Forty of these a year, two to a robot, bring 2.7 kV from a hair-fine wire into the edge of a soft membrane. Each sits in a notch in the underside of a clear plastic ring, 12 mm across and 0.275 mm thick. Measured from the ring's outside edge, the notch is 0.7 mm deep; it is 1.2 mm wide, with 0.2 mm radii in its inner corners.

Above the notch lies the membrane, with a round bite, 0.94 mm wide, that reaches to 0.45 mm from the ring's outside edge and is filled with wet conductive paste. The piece must close that bite and touch the paste. A 0.03 mm wire is pressed onto its lower face and covered with a drop of glue. The second contact is directly opposite, and the two must stay at least 10 mm apart.

Carbon-filled adhesive tape conducts, gives under the wire and sticks to the membrane by itself, so this joint needs no solder and no heat near the soft film. It is laser-cut to 1.0 by 0.6 mm.

The outer end lies at the ring's edge. That leaves 0.1 mm free at both sides and at the inner end, which gives room to place the piece by hand and lets air out as it is pressed onto the paste. Corner radii of 0.1 mm keep that gap even round the notch's 0.2 mm corners.

The inner end reaches 0.15 mm past the bite, so it lands on sound film and closes the bite there. At the sides, a bite 0.94 mm wide is too wide for it: the tape overlaps that by only (1.0 − 0.94) / 2 = 0.03 mm, and a piece that sits 0.1 mm to one side leaves up to 0.07 mm open. The membrane's designer is therefore asked to cut the bite 0.7 mm wide and just as deep, as a half circle of 0.35 mm radius in the membrane's edge, before any tape is fitted. The tape then overlaps it by (1.0 − 0.7) / 2 = 0.15 mm at the sides too, and a piece that sits 0.1 mm to one side still covers it with 0.05 mm to spare. At 0.275 mm thick the tape is flush with the ring, and the wire and its glue start from a level face. Opposite contacts are 12 − 2 × 0.6 = 10.8 mm apart.

The part in CadQuery (millimetres):

```python
"""Contact tape. Carbon tape in a notch of the lower ring: pressed onto the wet paste, it closes the membrane's bite and takes the wire.

The origin is on the ring's axis, level with its underside; X points outward through the middle of the notch."""

import cadquery as cq

RIM_D = 12
ADHESIVE_T = 0.025  # stock acrylic transfer film
RING_T = 0.25 + ADHESIVE_T  # cut with its adhesive on
TAIL_W = 1  # the tape's width, the same as that of the conductors in the membrane that end at the bite
TAPE_PLAY = 0.1  # each side, in its notch
NOTCH_DEPTH = 0.7
NOTCH_CORNER = 0.2

tape_length = NOTCH_DEPTH - TAPE_PLAY

result = (
    cq.Workplane("XY")
    .center(RIM_D / 2 - tape_length / 2, 0)
    .rect(tape_length, TAIL_W)
    .extrude(RING_T)
    .edges("|Z")
    .fillet(NOTCH_CORNER - TAPE_PLAY)
)
```
